This conductor takes 278 A, or 6.2 kA for 2 s in a short, from a transformer's foil winding at up to 165 °C to a cable lug that must stay under 75 °C in inlet air at 40 °C. With heights from its M8 bolt in the terminal board and distances forward from the coil's axis, the foil's outer face is at 112 mm, from 12 to 344 mm up, in a duct 10 mm deep; the coil's underside is at 0, its blocks leave 60 mm of width, and an earthed flange lies 30 mm down and reaches to 140 mm. The board's front is at 212 mm and its edges 18 mm above and below the bolt, the lug has two 14.3 mm holes 44.45 mm apart, the lower one 87 mm down, and its screws are tightened to 31 N m; supply wires cross 193 mm down, and 900 are needed a year.

The lug would overheat if it sat close to the foil, so the lead takes a detour. It leaves the duct, crosses the flange with 16 mm of air below it and 8 above, drops 160 mm through the inlet air and only then rises to the board. The loop stays 19 mm above the supply wires. I estimate 74 °C at the lug, which a heat run must confirm.

It is 40 x 6 mm flat bar in 6101-T6, a conductor alloy strong enough to bolt to. That gives 278 / 240 = 1.2 A/mm² and leaves 4 mm of the duct for air. The upper part lies against 324 mm of the foil's height and is welded to it.

The bar is cropped and bent to 15 mm inside radius. The pad is drilled in a jig and tinned, since bare aluminium makes a poor bolted contact. If the board's bolt slips, a lug screw twists the loop: 3.3 x 31,000 / (40 x 6²) = 71 MPa, which the alloy stands.

The model, in FreeCAD:

```python
"""Line lead. Welded across the foil's finish; it drops out of the main duct, loops through the inlet air and rises to its bolt in the board (z = 0) as a NEMA two-hole pad."""

import math

import FreeCAD as App
import Part
from FreeCAD import Vector

CLEAR = {4: 4.5, 6: 6.6, 8: 9, 10: 11, 12: 13.5}
WALL_T = 2
FOOT_H = 94
FLOOR_Z = FOOT_H + WALL_T
LEG_W = 85
STACK = 138
WINDOW_H = 380
CORE_H = WINDOW_H + 2 * LEG_W
PAD_T = 10
RAIL_H = 60
RAIL_Z = FLOOR_Z + PAD_T
RAIL_TOP = RAIL_Z + RAIL_H
POST_H = 110
FRAME_Z0 = RAIL_TOP + POST_H
CLAMP_H = 80
CLAMP_PROUD = 13
LOWER_CLAMP_Z = FRAME_Z0 + CLAMP_H / 2
CORE_Z0 = FRAME_Z0 + CLAMP_PROUD
CORE_ZM = CORE_Z0 + CORE_H / 2
SEAT_Z0 = LOWER_CLAMP_Z + CLAMP_H / 2
WINDING_H, COLLAR_H = 332, 12
COIL_H = WINDING_H + 2 * COLLAR_H
COIL_Z1 = CORE_ZM + COIL_H / 2
DUCT = 10
TUBE_T = 2
WEDGE_T = 3
TUBE_PLAY = 2
SECONDARY_BUILD = 18
TUBE_IN = (LEG_W / 2 + TUBE_PLAY, STACK / 2 + WEDGE_T)
TUBE_OUT = (TUBE_IN[0] + TUBE_T, TUBE_IN[1] + TUBE_T)
SECONDARY_IN = (TUBE_OUT[0], TUBE_OUT[1] + DUCT)
SECONDARY_OUT = (SECONDARY_IN[0] + SECONDARY_BUILD, SECONDARY_IN[1] + SECONDARY_BUILD + DUCT)
BAR_W, BAR_T, BAR_BEND = 40, 6, 15
WELD_LAND = 8  # from a bar's end to the edge of what it is welded to
NEMA_PITCH = 44.45  # NEMA CC 1 two-hole pad
NEMA_DRILL = 14.25  # the stock drill nearest to 9/16 in
PAD_FACE_Y, LOOP_Y = -218, -158  # the terminals' front, and the back of the leads where they drop past the clamp
LEAD_Z = SEAT_Z0 + 16
X_LOOP_Z = 212
BOARD_H = 36
BOARD_Z = 386
BOARD_FRONT = PAD_FACE_Y + BAR_T
X_LUG_NECK, X_LUG_BARREL, X_LUG_HOLES = 18, 30, (0, NEMA_PITCH)  # for two cables of up to 250 kcmil
BENDING_SPACE = 155  # from a large lug's mouth to the bare floor; NEC 312.6(A) asks 152 for two cables of 3/0 AWG to 250 kcmil
X_LUG_Z = FLOOR_Z + BENDING_SPACE + X_LUG_NECK + X_LUG_BARREL
PAD_HOLE_ZS = [X_LUG_Z + z - BOARD_Z for z in X_LUG_HOLES]  # from the board's bolts


def rounded(points, radii):
    """Edges of an open line through the points, with its inner corners rounded."""
    edges = []
    start = points[0]
    for a, p, b, r in zip(points, points[1:], points[2:], radii):
        u, v = (a - p).normalize(), (b - p).normalize()
        half = u.getAngle(v) / 2
        reach = r / math.tan(half)
        middle = p + (u + v).normalize() * (r / math.sin(half) - r)
        edges.append(Part.LineSegment(start, p + u * reach).toShape())
        edges.append(Part.Arc(p + u * reach, middle, p + v * reach).toShape())
        start = p + v * reach
    edges.append(Part.LineSegment(start, points[-1]).toShape())
    return edges


def bent(path, t, radius=None):
    """Section, in the YZ plane, of sheet t thick that lies to the left of a path; the inside radius is t, unless one is given."""
    radius = radius or t
    points = [Vector(0, y, z) for y, z in path]
    ways = [(b - a).normalize() for a, b in zip(points, points[1:])]
    lefts = [Vector(0, -w.z, w.y) for w in ways]
    mitres = [lefts[0], *((a + b) * (1 / (1 + a.dot(b))) for a, b in zip(lefts, lefts[1:])), lefts[-1]]
    others = [p + m * t for p, m in zip(points, mitres)]
    near = [radius + t if a.cross(b).x > 0 else radius for a, b in zip(ways, ways[1:])]
    far = [2 * radius + t - r for r in near]
    edges = rounded(points, near)
    edges.append(Part.LineSegment(points[-1], others[-1]).toShape())
    edges += rounded(others[::-1], far[::-1])
    edges.append(Part.LineSegment(others[0], points[0]).toShape())
    return Part.Face(Part.Wire(edges))


inside, drop, high, low = -SECONDARY_OUT[1] - BAR_T, LOOP_Y - BAR_T, LEAD_Z + BAR_T - BOARD_Z, X_LOOP_Z + BAR_T - BOARD_Z
path = [(inside, COIL_Z1 - COLLAR_H - WELD_LAND - BOARD_Z), (inside, high), (drop, high), (drop, low), (BOARD_FRONT, low), (BOARD_FRONT, BOARD_H / 2)]
section = bent(path, BAR_T, BAR_BEND)
section.translate(Vector(-BAR_W / 2, 0, 0))
lead = section.extrude(Vector(BAR_W, 0, 0))
lead = lead.cut(Part.makeCylinder(CLEAR[8] / 2, BAR_T, Vector(0, PAD_FACE_Y, 0), Vector(0, 1, 0)))
for z in PAD_HOLE_ZS:
    lead = lead.cut(Part.makeCylinder(NEMA_DRILL / 2, BAR_T, Vector(0, PAD_FACE_Y, z), Vector(0, 1, 0)))

result = lead
Part.show(result)
```
